- Carries one front motor of a quadcopter. 6,000 a year, half for the left side and half for the right; it is also sold as a cheap crash spare.
- Datum: x from the craft's centreline, y towards the tail, mm. Left side shown.
- Motor axis at (90.5, -68). The line from body to motor points 16° forward.
- The motor stands on four lugs, 5.2 across, tapped M3 on a 16 mm circle at 45° to that line. On the axis, a 5.7 mm screw head spins 0.45 below the seat.
- The root is clamped between two plates 6 apart, whose edges end 62 from the motor axis. M3 screws pass at (13, -47.5), (3.8, -45.8) and (11.5, -55).
- The root meets the opposite arm at x 0, and a filler whose edge runs through (0, -36), (6, -36) and (16, -38.5).
- Camera plates begin ahead of y -65.6.
- Three 1.7 mm leads lie along the top.
- Load: 15 N upward at the motor.

With 62 mm from motor to clamp, 15 N gives 930 N mm. A 9.4 x 6 mm section has a modulus of 56 mm³, so the stress is 16.5 MPa. Phenolic laminate stands roughly 100 MPa, costs little as a spare and does not short a chafed lead. It is softer than carbon laminate, and the tip rises about 1 mm at full lift.

The arm is a flat routed profile with plain through holes. Nothing marks a top or a bottom, so the same piece turned over serves the other side.

The motor pad widens to 17.2 mm to carry the lugs fully. A 7 mm hole on the axis clears the spinning screw head. The root spreads out to take its three screws, and stops 0.1 mm short of the centreline and of the filler. Large radii lead from the beam into pad and root. One more 3.2 mm hole lies beyond the motor.

The part in build123d (millimetres):

```python
"""Front arm."""

import functools
import math
from build123d import *

FRONT_MOTOR, FRONT_ANGLE = (90.5, -68), -16
ARM_T = 6
M3_CLEAR = 3.2
ARM_W, ROOT_GAP = 9.4, 0.1
MOTOR_PCD, MOTOR_RELIEF, TIP_HOLE = 16, 7, 11.3
PAD_HALF, PAD_CORNER, PAD_TIP, PAD_TIP_HALF = 8.6, 7.8, 15, 1.8
POST_X = 11.5
FRONT_POST_Y, MIDDLE_POST_Y, REAR_POST_Y = -55, -5, 45
FRONT_ARM_SCREWS = [(13, -47.5), (3.8, -45.8)]
KEY_HALF, KEY_WAIST_X = 16, 6
KEY_FRONT = (-36, -38.5)


def neighbours(corners):
    """Each corner, with the directions to the one before and the one after."""
    points = [Vector(*c[:2]) for c in corners]
    return [(c, p, (points[k - 1] - p).normalized(), (points[(k + 1) % len(points)] - p).normalized()) for k, (c, p) in enumerate(zip(corners, points))]


def anticlockwise(corners):
    area = sum(a[0] * b[1] - b[0] * a[1] for a, b in zip(corners, corners[1:] + corners[:1]))
    return corners if area > 0 else corners[::-1]


def outline(corners, radius=0):
    """A face with straight sides. A corner (x, y, r) is rounded by r, the others by radius."""
    arcs = []
    for corner, p, back, on in neighbours(anticlockwise(corners)):
        r, half = corner[2] if len(corner) > 2 else radius, math.radians(back.get_angle(on)) / 2
        reach = r / math.tan(half)
        arcs.append((p + back * reach, p + (back + on).normalized() * (r / math.sin(half) - r), p + on * reach) if reach > 1e-6 else (p,))
    edges = []
    for arc, following in zip(arcs, arcs[1:] + arcs[:1]):
        edges += [Edge.make_three_point_arc(*arc)] if len(arc) > 1 else []
        edges.append(Edge.make_line(arc[-1], following[0]))
    return Face(Wire(edges))


def about_arm(half):
    """A whole outline from its half at y >= 0."""
    return half + [(c[0], -c[1], *c[2:]) for c in half[::-1] if c[1]]


def polar(r, degrees):
    return r * math.cos(math.radians(degrees)), r * math.sin(math.radians(degrees))


def on_arm(motor, angle, along, across=0, *rest):
    """A point given along and across an arm, from its motor."""
    (ax, ay), (bx, by) = polar(along, angle), polar(across, angle + 90)
    return (motor[0] + ax + bx, motor[1] + ay + by, *rest)


def pair(x, *rest):
    return [(x, *rest), (-x, *rest)]


on_front = functools.partial(on_arm, FRONT_MOTOR, FRONT_ANGLE)
LUG_ANGLES = (45, -45, 135, -135)
MOTOR_SCREWS = [polar(MOTOR_PCD / 2, a) for a in LUG_ANGLES]
FRONT_POSTS, MIDDLE_POSTS, REAR_POSTS = (pair(POST_X, y) for y in (FRONT_POST_Y, MIDDLE_POST_Y, REAR_POST_Y))
MOTOR_PAD = [(-22, ARM_W / 2, 20), (-8.5, PAD_HALF, 4), (PAD_CORNER, PAD_HALF, 2), (PAD_TIP, PAD_TIP_HALF, 1)]


def arm(place, root, screws):
    with BuildPart() as part:
        with BuildSketch():
            add(outline([place(*c) for c in about_arm(MOTOR_PAD)] + root))
        extrude(amount=ARM_T)
        with Locations(*[place(*p) for p in MOTOR_SCREWS], place(TIP_HOLE), *screws):
            Hole(M3_CLEAR / 2)
        with Locations(place(0)):
            Hole(MOTOR_RELIEF / 2)
    return part.part


root = [on_front(-64.5, -ARM_W / 2, 9), (18.5, -63.5, 1.5), (10, -63.5, 3), (ROOT_GAP, -50, 2), (ROOT_GAP, KEY_FRONT[0] - ROOT_GAP, 1),  # the root
        (KEY_WAIST_X, KEY_FRONT[0] - ROOT_GAP, 2), (KEY_HALF, KEY_FRONT[1] - ROOT_GAP, 2), on_front(-56, ARM_W / 2, 20)]

result = arm(on_front, root, FRONT_ARM_SCREWS + FRONT_POSTS[:1])
```
